- Holds the safety switch that senses a cabinet cover, and the frame end of that cover's earth strap. One for each of four covers; 80 a year.
- Heights are measured down from the underside of the steel rail above the opening, depths inward from the cover's outer face.
- Cover: its top edge is 3 mm down. A frame behind it reaches 23 mm down and 21.5 mm deep.
- Switch: a plunger type with an M10 x 1 neck. Its body, 30 × 16 mm, must seat 30 mm deep for the shut cover to press the plunger. A nut, 16 mm across flats and 5 mm thick, holds it from the cover's side.
- Strap: 6 mm² wire with an M6 ring terminal, which needs bare metal. It leads to a stud on the cover, 110 mm to one side of the switch.
- A fitter may tug the strap with 100 N.
- Dry, painted frame.

Switch and earth strap serve the same cover, so one welded plate carries both.

- **Make:** 6 mm S235, laser cut, tapped and tumbled, then welded under the rail by its upper edge. It is coated with the frame, with the earth face masked.
- **Thickness:** 6 mm gives the M6 earth screw six turns. With its back at 30 mm depth, the front lies at 24 mm, 2.5 mm behind the cover's frame.
- **Switch hole:** 10.3 mm, 36 mm below the rail. The nut stands forward into the depth of the cover's frame; its corners reach up to 26.8 mm, so they clear the frame by 3.8 mm.
- **Earth thread:** 35 mm to the side, toward the cover's stud, where the ring terminal lies clear of the nut.
- **Outline:** 70 × 50 mm, lower corners rounded to 6 mm. The tug gives 100 × 31 / (70 × 6² / 6) = 7 MPa at the weld.

The part in OpenSCAD (millimetres):

```openscad
// Switch lug. The origin is the middle of the switch hole on the front face, 36 below the rail and 24 deep.
// x points toward the cover's earth stud, y up to the rail, z out toward the cover.

$fn = 96;

LUG_T = 6;
LUG_DROP = 36;
LUG_EARTH = [35, 5];
SWITCH_NECK = [10, 1];

LUG_LEFT = -20;
LUG_RIGHT = 50;
LUG_BOTTOM = -14;
LUG_R = 6;
eps = 0.01;

// The lug's outline, with its two bottom corners rounded.
module outline() {
    hull() {
        for (x = [LUG_LEFT + LUG_R, LUG_RIGHT - LUG_R])
            translate([x, LUG_BOTTOM + LUG_R])
                circle(r = LUG_R);
        translate([LUG_LEFT, LUG_BOTTOM + LUG_R])
            square([LUG_RIGHT - LUG_LEFT, LUG_DROP - LUG_BOTTOM - LUG_R]);
    }
}

// A through hole, from the front face to the back.
module drill(mouth, d, depth) {
    translate([mouth[0], mouth[1], -depth - eps])
        cylinder(d = d, h = depth + 2 * eps);
}

difference() {
    translate([0, 0, -LUG_T])
        linear_extrude(height = LUG_T)
            outline();
    drill([0, 0], SWITCH_NECK[0] + 0.3, LUG_T);
    drill(LUG_EARTH, 6, LUG_T);
}
```
